A sprue gripper on a robot's take-out tool stands on a post beside a frame rail. This piece carries the post and lets the setter place it.

- Rail: flat top 25 mm wide, with a slot along its middle. In the slot lies a nut with two M5 threads, 13 mm apart along the rail.
- Post: flat steel 3.04 mm thick with a rounded end of 12 mm radius. From that radius's centre, a 4.5 mm hole lies at 5.3 mm across and 3.7 mm up. Around the hole runs a 4.5 mm arc slot of 13 mm radius, from 191° to 215°. M4 bolts join it here.
- Setting: 34 mm across the rail, and 10° of lean each way.
- Load: 9 N sideways, up to 150 mm above the rail.
- The press brake bends on an inside radius of one thickness.
- Quantity: 500 a year.

One angle does both jobs: a sole on the rail and an ear against the post. It is laser cut from 3.04 mm S235, bent once on a 3.04 mm radius and zinc plated.

The sole is 27 mm wide and reaches 61 mm from the bend's outer face. Its twin slots are 5.5 mm wide and 13 mm apart, to suit the nut's threads, and give 38 mm of travel across the rail.

The ear stands 51 mm high and narrows to the post's own 12 mm radius. It has a matching 4.5 mm pivot hole and a longer arc slot, from 191° to 227°, so that the post can lean both ways.

The slots leave 16 mm of the sole's width. There, 150 mm below the load, 9 x 150 / (16 x 3.04² / 6) gives 55 MPa, far below the steel's 235 MPa.

CAD program (CadQuery, mm):

```python
"""Gripper foot. The sole lies on the rail along -y; the ear stands up along +z."""

import math

import cadquery as cq

CLEAR = {4: 4.5, 5: 5.5}
PAIR = 13  # between the two screws of every bracket
THICK = 3.04
EAR_R, OBLIQUE, SWING = 12, 35, 12  # the round ear, the slant of its two bolts, and the swing each way about the upper one
EAR_PIVOT = (PAIR / 2 * math.cos(math.radians(OBLIQUE)), PAIR / 2 * math.sin(math.radians(OBLIQUE)))
UPRIGHT_W = 27
UPRIGHT_R = 8
TWIN_SLOT_W = 5.5
SOLE_L, SOLE_SHIFT, SOLE_SLOT, POST_EAR, POST_NECK = 61, 2.5, (15, 53), 39, 17


def polar(radius, angle):
    return radius * math.cos(math.radians(angle)), radius * math.sin(math.radians(angle))


def swivel_holes(plane, start, end):
    """A pivot hole at the origin, and the arc slot for the second bolt between two bearings."""
    inner, outer = PAIR - CLEAR[4] / 2, PAIR + CLEAR[4] / 2
    middle = (start + end) / 2
    pivot = plane.circle(CLEAR[4] / 2).extrude(THICK)
    slot = (
        plane.moveTo(*polar(outer, start))
        .threePointArc(polar(outer, middle), polar(outer, end))
        .tangentArcPoint(polar(inner, end), relative=False)
        .threePointArc(polar(inner, middle), polar(inner, start))
        .tangentArcPoint(polar(outer, start), relative=False)
        .close()
        .extrude(THICK)
    )
    return pivot.union(slot)


def post_bend(t):
    """A quarter bend between the sole and the ear."""
    outer_mid = 2 * t - 2 * t * math.sqrt(0.5)
    inner_mid = 2 * t - t * math.sqrt(0.5)
    return (
        cq.Workplane(cq.Plane(origin=(SOLE_SHIFT, 0, 0), xDir=(0, -1, 0), normal=(-1, 0, 0)))
        .moveTo(2 * t, 0)
        .threePointArc((outer_mid, outer_mid), (0, 2 * t))
        .lineTo(t, 2 * t)
        .threePointArc((inner_mid, inner_mid), (2 * t, t))
        .close()
        .extrude(UPRIGHT_W / 2, both=True)
    )


def twin_slots(start, end):
    return (
        cq.Workplane("XY", origin=(SOLE_SHIFT, (start + end) / 2, 0))
        .rarray(PAIR, 1, 2, 1)
        .slot2D(end - start + TWIN_SLOT_W, TWIN_SLOT_W, 90)
        .extrude(THICK)
    )


def post_sole():
    return (
        cq.Workplane("XY", origin=(SOLE_SHIFT, -SOLE_L, 0))
        .box(UPRIGHT_W, SOLE_L - 2 * THICK, THICK, centered=(True, False, False))
        .edges("|Z and <Y")
        .fillet(UPRIGHT_R)
        .cut(twin_slots(-SOLE_SLOT[1], -SOLE_SLOT[0]))
    )


def post_ear():
    left, right = SOLE_SHIFT - UPRIGHT_W / 2, SOLE_SHIFT + UPRIGHT_W / 2
    pivot_plane = cq.Workplane("XZ", origin=(EAR_PIVOT[0], 0, POST_EAR + EAR_PIVOT[1]))
    return (
        cq.Workplane("XZ")
        .polyline([(left, 2 * THICK), (right, 2 * THICK), (right, POST_NECK), (EAR_R + 1, POST_NECK + 5), (EAR_R, POST_EAR),
                   (-EAR_R, POST_EAR), (left, POST_NECK)])
        .close()
        .extrude(THICK)
        .union(cq.Workplane("XZ", origin=(0, 0, POST_EAR)).circle(EAR_R).extrude(THICK))
        .cut(swivel_holes(pivot_plane, 180 + OBLIQUE - 2 * SWING, 180 + OBLIQUE + SWING))
    )


result = post_sole().union(post_bend(THICK)).union(post_ear())
```
